- Front panel of an outdoor car charger. Drivers hold payment cards against it, and a line of light shows through it.
- Datum: centre of the recess floor in the cover; x right, y up.
- Cover recess: 111.9 × 311.9 mm, corners R29.95, 2 mm deep. The panel should finish flush with its lip, and no screw may show.
- Socket bezel: passes through the panel at (0, 102.5). At the floor it is a circle of R48.3, cut flat 46.3 above its centre.
- Light guide: upright at (0, −10.5), about 71.4 × 2.4 mm with round ends. It stands 1.6 mm above the floor.
- A 13.56 MHz antenna lies 11 mm behind the floor and must read a card 20 mm in front of the panel.
- Rain, sun and scratching by cards.
- 20,000 a year.

A card has to be read through this panel, so it can't be metal. It is polycarbonate sheet, 1.5 mm thick. The sheet comes with a hard coat against scratches and UV, since bare polycarbonate yellows and turns brittle in the sun, so only its outline and openings need cutting. A router does that.

The panel is 111.6 × 311.6 mm, which leaves 0.15 mm all round in the recess. It is bonded in, so the front has no screws. A 2 mm sheet would fill the recess and leave no depth for the bond: even an adhesive film 0.1 mm thick would hold it 0.1 mm proud of the lip. So the 1.5 mm sheet lies on double-sided acrylic foam tape 0.5 mm thick, cut to the same outline and openings. Together they make up the 2 mm, and the panel finishes flush.

The bezel opening has a radius of 48.9 mm and a flat at 46.9 mm, 0.6 mm clear of the bezel. That still leaves a web of 6.4 mm above the opening and 6.9 mm at each side.

The light slot is 72 × 3 mm with round ends, so a 3 mm cutter makes it in one pass. The two corners at the bezel's flat have a 3 mm radius, which the same cutter can follow.

The model, in build123d:

```python
"""Fascia."""

from build123d import *

CORNER_X, CORNER_Y = 26, 126
FASCIA_T, FASCIA_R, BEZEL_CLEAR, OPENING_R = 1.5, 29.8, 0.9, 3
BOND_T = 0.5  # foam tape between the recess floor and the panel
LINE_Y, LINE_L, LINE_W = -10.5, 72, 3
SOCKET_Y = 102.5
BEZEL_R = 48
BEZEL_FLAT = 46
ABOVE = (Align.CENTER, Align.MIN)
CUT = Mode.SUBTRACT


def outline(r):
    return RectangleRounded(2 * (CORNER_X + r), 2 * (CORNER_Y + r), r)


def bezel_outline(grow):
    Circle(BEZEL_R + grow)
    with Locations((0, BEZEL_FLAT + grow)):
        Rectangle(2 * BEZEL_R, 10, align=ABOVE, mode=CUT)


with BuildPart() as p:
    with BuildSketch(Plane.XY.offset(BOND_T)):
        outline(FASCIA_R)
        with Locations((0, LINE_Y)):
            SlotOverall(LINE_L, LINE_W, rotation=90, mode=CUT)
        with BuildSketch(mode=CUT) as opening, Locations((0, SOCKET_Y)):
            bezel_outline(BEZEL_CLEAR)
            fillet(opening.vertices().group_by(Axis.Y)[-1], OPENING_R)
    extrude(amount=FASCIA_T)

result = p.part
```
